- Carries a motor's outer rotor and its propeller in two ball bearings.
- Datum: underside of the motor's foot; heights up the axis, mm.
- Bearings: 5 bore, at 2 to 7 and 17.5 to 22.5. Inner rings are 6.9 outside; outer rings begin at 7.3.
- Rotor cap: 6 H7 bore, from 23.8 to 28, fixed for good and square to the axis.
- Propeller: 5.05 bore, from 28 to 38. Above it an M5 right-hand lock nut, 5.8 high, clamps with 2.5 kN through hub and cap.
- Below, an M3 screw and a washer squeeze an O-ring of 1 cord against the lower inner ring.
- The rotor must come out by hand, with no pressing force across the balls.
- 14,000 rpm, 34 N of upward thrust, outdoors.
- 8,000 a year.

Rain and a running fit call for a hard stainless steel, so 420 is turned, hardened and tempered to about 50 HRC, then journal and cap seat are ground in one holding to run true to each other.

The journal is 4.99 mm, about 0.01 mm under the bearings' bore: it slides through by hand. Above it a step of 7 mm diameter and 0.3 mm height rests on the upper inner ring and stays off the outer one, which begins at 7.3 mm.

An 8 mm collar carries the cap. Allowing for a 0.3 mm chamfer in the cap's bore, 2,500 N on 16 mm² presses its face with 156 N/mm². The seat above is 6.03 mm, a press fit in the 6 mm bore, and ends 0.2 mm below the cap's top so that the propeller bears on the cap.

The 5 mm stud ends at 46.5, which leaves 2.7 mm above the nut. The lower end stops at 1.2, so the washer squeezes the O-ring to 0.8 mm. It has an M3 thread 6 mm deep.

CAD program (build123d, mm):

```python
"""Motor shaft."""

import math
from build123d import *

UP = (Align.CENTER, Align.CENTER, Align.MIN)
BEARING_BORE = 5
LOWER_BEARING_Z = 2
TUBE_TOP = 22.5
CAP_UNDER = 23.8
CAP_TOP = 28
CAP_BORE = 6
SHAFT_PRESS = 0.03
STUD_D = 5
SHAFT_TOP = 46.5
SHAFT_SEAT_D = CAP_BORE + SHAFT_PRESS
JOURNAL_D = BEARING_BORE - 0.01  # ground h6, 0.002 to 0.018 of play: it slides through both inner rings, so no pressing force crosses the balls
COLLAR_D, STEP_D, STEP_H = 8, 7, 0.3  # the collar bears the nut's 2.5 kN; the step under it touches the inner ring only
O_RING_ROOM = 0.8
SHAFT_END = LOWER_BEARING_Z - O_RING_ROOM
SHAFT_TAP_DEPTH, CENTRE_D = 6, 1.8
LEAD_IN = 0.3


def tapped(at, way, d, depth, drilled):
    """Cuts a blind tapped hole: the thread at its major diameter, the tap drill and its point under it."""
    core = (d - {2: 0.4, 3: 0.5}[d]) / 2
    with Locations(Plane(at, z_dir=way)):
        Cylinder(d / 2, depth, align=UP, mode=Mode.SUBTRACT)
        Cylinder(core, drilled, align=UP, mode=Mode.SUBTRACT)
        with Locations((0, 0, drilled)):
            Cone(core, 0, core * math.tan(math.radians(31)), align=UP, mode=Mode.SUBTRACT)


def turned(profile):
    """Draws a half section, given as (radius, height), to be revolved about z."""
    with BuildSketch(Plane.XZ) as sketch:
        Polygon(*profile, align=None)
    return sketch.sketch


journal, seat, collar, stud, c = JOURNAL_D / 2, SHAFT_SEAT_D / 2, COLLAR_D / 2, STUD_D / 2, LEAD_IN
seat_top, centre = CAP_TOP - 0.2, CENTRE_D / 2
section = turned([(0, SHAFT_END), (journal - c, SHAFT_END), (journal, SHAFT_END + c), (journal, TUBE_TOP), (STEP_D / 2, TUBE_TOP), (STEP_D / 2, TUBE_TOP + STEP_H),
                  (collar, TUBE_TOP + STEP_H), (collar, CAP_UNDER), (seat, CAP_UNDER), (seat, seat_top - c), (seat - c, seat_top), (stud, seat_top), (stud, SHAFT_TOP - 0.5), (stud - 0.5, SHAFT_TOP), (centre, SHAFT_TOP),
                  (0, SHAFT_TOP - centre / math.tan(math.radians(30)))])
with BuildPart() as part:
    revolve(section, Axis.Z)
    tapped((0, 0, SHAFT_END), (0, 0, 1), 3, SHAFT_TAP_DEPTH, SHAFT_TAP_DEPTH + 1.5)

result = part.part
```
